- Closes the rear of a 1 kW benchtop vacuum oven. It keeps hands off hot insulation and wiring, and lets cooling air pass without a fan.
- Datum: cabinet's middle, bench, cabinet's rear edge.
- Side sheets: inner faces 228.8 mm from the middle. Each has three holes for 4.2 mm tapping screws, 16 mm ahead of the rear edge, at heights 76, 288 and 500 mm.
- Roof: underside at 570.8 mm. From 212 mm outward, a corner lap hangs down to 569.6 mm.
- Base: rear wall ends at height 51 mm. Its side walls, 228.3 mm from the middle, end 28 mm ahead of the rear edge.
- Insulation stands 20 mm ahead of the rear edge, at heights 137 to 549 mm; wires come within 7 mm.
- Fitted from behind, after wiring, insulation and side sheets, and removed for service. Earthed through its screws.
- 800 a year.

The panel carries only its own weight, so 1 mm steel DC01 will do, laser cut, bent and painted.

- **Fit:** 456.6 mm wide, with its top at 570.3 mm, it has 0.5 mm of play to each side sheet and the roof.
- **Side flanges:** 26 mm deep, they end 2 mm behind the base's side walls. Their six 3.2 mm holes let the tapping screws cut their own thread, so no nuts are needed behind a closed panel.
- **Top flange:** it stops 211 mm from the middle, 1 mm short of the corner laps.
- **Bottom lip:** no screw holds this long edge, so a 10 mm lip stiffens it. It lies 0.5 mm above the base's wall.
- **Vents:** three rows of slots at 84 to 108 mm let cool air in, and three at 516 to 540 mm let warm air out. Each group has 21 slots of 44 × 4 mm, about 36 cm². At 4 mm wide they keep fingers out.

The part in build123d (millimetres):

```python
"""Back panel. Air enters the lower slots, rises round the insulation and leaves by the upper ones.
Drawn lying flat: y is the height over the bench, and z = 0 the outer face, level with the cabinet's rear edge"""

from build123d import *

UP = (0, 0, 1)
BACK = (0, 1, 0)
RIGHT = (1, 0, 0)
SIDES = (-1, 1)
LIGHT_SHEET = 1
SHEET = 1.2
BEND_R = 1.5
TAPPING_PILOT = 3.2
WIDTH, DEPTH, HEIGHT = 460, 400, 560
INNER_WIDTH = WIDTH - 2 * SHEET
RECESS = 8  # the front plate lies behind the wrapper's hem
WRAPPER_PLAY = 0.5  # between the wrapper and what it covers, at each side, the top and the hems; room for paint and bending
WRAPPER_LAP = 18  # top and sides are three sheets, lapped and spot welded at the corners
FOOT_H = 12
TOP = FOOT_H + HEIGHT
PANEL_FLANGE, BACK_LIP = 26, 10
REAR_WALL_TOP = 51
FRONT_SCREWS = [(RECESS + 16, z) for z in (76, 288, 500)]  # distance from the cabinet's front edge, and height, on each side; so far under the top corners the sides spring in by their play
BACK_SCREWS = [(DEPTH - 16, z) for _, z in FRONT_SCREWS]
VENT_L, VENT_W, VENT_PITCH, VENT_COUNT, VENT_ROWS = 44, 4, 56, 7, (84, 96, 108, 516, 528, 540)


def across(axis, offset):
    """The sketch plane square to an axis; its coordinates are the other two, in the order x, y, z."""
    return {"x": Plane.YZ.offset(offset), "y": Plane.XZ.offset(-offset), "z": Plane.XY.offset(offset)}[axis]


def outline(plane, points):
    """A polygon of (u, v) corners; a third number rounds that corner."""
    with BuildSketch(plane) as sketch:
        Polygon(*[p[:2] for p in points], align=None)
        for u, v, radius in (p for p in points if len(p) == 3):
            fillet(sketch.vertices().sort_by_distance((u, v, 0))[0], radius)
    return sketch.sketch


def rect(u0, v0, u1, v1, *radius):
    return [(u, v, *radius) for u, v in ((u0, v0), (u1, v0), (u1, v1), (u0, v1))]


def bent(path, thickness, radius=BEND_R):
    """The section of a sheet with square bends: path is one face, and the metal lies to its left."""
    ways = [(Vector(b) - Vector(a)).normalized() for a, b in zip(path, path[1:])]
    lefts = [Vector(-w.Y, w.X) * thickness for w in ways]
    near, far = [path[0]], [tuple(Vector(path[0]) + lefts[0])[:2]]
    for k, corner in enumerate(path[1:-1]):
        radii = (radius + thickness, radius) if ways[k].cross(ways[k + 1]).Z > 0 else (radius, radius + thickness)
        near.append((*corner, radii[0]))
        far.append((*tuple(Vector(corner) + lefts[k] + lefts[k + 1])[:2], radii[1]))
    return near + [path[-1], tuple(Vector(path[-1]) + lefts[-1])[:2]] + far[::-1]


def prism(axis, points, start, end, mode=Mode.ADD):
    extrude(outline(across(axis, start), points), end - start, dir={"x": RIGHT, "y": BACK, "z": UP}[axis], mode=mode)


def rounds(axis, d, centres, start, end, mode=Mode.ADD):
    with BuildSketch(across(axis, start)) as sketch:
        with Locations(*centres):
            Circle(d / 2)
    extrude(sketch.sketch, end - start, dir={"x": RIGHT, "y": BACK, "z": UP}[axis], mode=mode)


def holes(axis, d, centres, start, end):
    rounds(axis, d, centres, start, end, Mode.SUBTRACT)


def flange(axis, edge, side, height, start, end, thickness=SHEET):
    """A flange along axis, on a sheet whose outer face is z = 0. edge is its outer face, side the way that this looks, height its reach in z."""
    path = [(edge - side * (BEND_R + thickness + 1), 0), (edge, 0), (edge, height)]
    prism(axis, bent(path if side * height > 0 else path[::-1], thickness), start, end)


HALF, INNER_TOP = INNER_WIDTH / 2 - WRAPPER_PLAY, TOP - SHEET - WRAPPER_PLAY
TOP_FLANGE_HALF = WIDTH / 2 - WRAPPER_LAP - 1

t, bottom, top = LIGHT_SHEET, REAR_WALL_TOP + 0.5, INNER_TOP
inset = BEND_R + t
with BuildPart() as part:
    prism("z", rect(inset - HALF, bottom + inset, HALF - inset, top - inset), -t, 0)
    for s in SIDES:
        flange("y", s * HALF, s, -PANEL_FLANGE, bottom + inset, top - inset, t)
    flange("x", top, 1, -PANEL_FLANGE, -TOP_FLANGE_HALF, TOP_FLANGE_HALF, t)
    flange("x", bottom, -1, -BACK_LIP, inset - HALF, HALF - inset, t)
    with BuildSketch():
        with Locations(*[(0, z) for z in VENT_ROWS]), GridLocations(VENT_PITCH, 0, VENT_COUNT, 1):
            SlotOverall(VENT_L, VENT_W)
    extrude(amount=-t, mode=Mode.SUBTRACT)
    holes("x", TAPPING_PILOT, [(z, y - DEPTH) for y, z in BACK_SCREWS], -HALF, HALF)

result = part.part
```
